This is the fixed part of a small camera head's pan joint, bolted on a 3 mm plate at the top of a mast and exposed to spray; 2 are made a year. From the plate's face and the pan axis: M3 screws come up through the plate at three corners of a 30 mm square, the fourth being blocked by the mast; a ball bearing 20 × 27 × 4 mm has its outer ring between 10.8 and 14.8 mm up; and a round plug 27 mm across and 10.8 mm high, which holds the servo's horn, goes in from below and takes two 2.2 mm tapping screws from the side, 4.6 mm up, at 90 and 180 degrees, counted anticlockwise from above with the mast's corner at 45. The turning yoke's underside passes at 16.4 mm, its spigot, 22.4 mm across, reaches down through the drum's top to the bearing's inner ring, and the bearing brings 2.5 N of weight and 0.5 N m from wind and bumps.

The bearing's outer ring must be held both ways, since a bump can lift the head. A drum 33.5 mm across and 16 mm high has a 1.2 mm lip at the top, with a 24.4 mm opening, and the plug closes the ring in from below. The yoke clears the drum by 0.4 mm.

The bearing seat is 26.94 mm, 0.06 mm tight. Below it the bore opens to 27.3 mm, so bearing and plug enter freely. About 3 mm of wall remains.

A 2 mm flange carries three bosses with M3 heat-set inserts, because threads cut in plastic would not stand repeated removal. A 3 mm wide groove under the drum lets water out.

PETG is printed solid with the lip on the bed and support under the flange. The bearing's seat is printed 0.5 mm under its drawn diameter and then milled to size, as a printed bore is not round enough for a press fit.

CAD program (CadQuery, mm):

```python
"""Base."""

import cadquery as cq

SLIP = 0.2  # a side, round anything that drops into a printed pocket
LEAD_IN = 0.4
TAPPING_CLEAR = 2.4
TAPPING_HEAD = (4.2, 1.8)
INSERT_M3 = (4, 3)
BASE_PITCH = 30
FLANGE_T = 2
BASE_LUG_D = 7.6
DRUM_D = 33.5
DRUM_H = 16
RACE_D = 27
RACE_W = 4
RACE_TIGHT = 0.06
OUTER_SHOULDER = 24.4
DRUM_LIP = 1.2
SEAT_PLAY = 0.15
SEAT_DRAIN = 3
SEAT_SCREW_TURNS, SEAT_SCREW_Z, SEAT_SCREW_R = (90, 180), 4.6, DRUM_D / 2 - 0.4
RACE_Z = DRUM_H - DRUM_LIP - RACE_W
BASE_SCREWS = [(x * BASE_PITCH / 2, y * BASE_PITCH / 2) for x, y in ((-1, -1), (-1, 1), (1, -1))]  # the fourth corner lies over the mast


def turned(*points):
    """A round piece from its half section: (diameter, height) pairs."""
    return (
        cq.Workplane("XZ")
        .polyline([(d / 2, z) for d, z in points])
        .close()
        .revolve(360, (0, 0, 0), (0, 1, 0))
    )


base = (
    cq.Workplane("XY")
    .rect(BASE_PITCH + BASE_LUG_D, BASE_PITCH + BASE_LUG_D)
    .extrude(FLANGE_T)
    .edges("|Z")
    .fillet(BASE_LUG_D / 2)
)
lugs = cq.Workplane("XY").pushPoints(BASE_SCREWS).circle(BASE_LUG_D / 2).extrude(INSERT_M3[1])
drum = cq.Workplane("XY").circle(DRUM_D / 2).extrude(DRUM_H).faces(">Z").edges().chamfer(LEAD_IN)
base = base.union(lugs).union(drum)

loose, tight, top = RACE_D + 2 * SEAT_PLAY, RACE_D - RACE_TIGHT, RACE_Z + RACE_W
base = base.cut(
    turned(
        (0, 0),
        (loose + 2 * LEAD_IN, 0),
        (loose, LEAD_IN),
        (loose, RACE_Z),
        (tight, RACE_Z + LEAD_IN),
        (tight, top),
        (OUTER_SHOULDER, top),
        (OUTER_SHOULDER, DRUM_H),
        (0, DRUM_H),
    )
)
base = base.cut(cq.Workplane("XY").pushPoints(BASE_SCREWS).circle(INSERT_M3[0] / 2).extrude(INSERT_M3[1]))

seat = cq.Workplane("YZ", origin=(SEAT_SCREW_R, 0, SEAT_SCREW_Z))
shank = seat.circle(TAPPING_CLEAR / 2).extrude(-DRUM_D / 4)
head = seat.circle(TAPPING_HEAD[0] / 2 + SLIP).extrude(1)
seat_screw = shank.union(head)
for turn in SEAT_SCREW_TURNS:
    base = base.cut(seat_screw.rotate((0, 0, 0), (0, 0, 1), turn))

base = base.cut(cq.Workplane("XY").box(BASE_PITCH, SEAT_DRAIN, 1, centered=(False, True, False)))  # the horn seat's drain

result = base
```
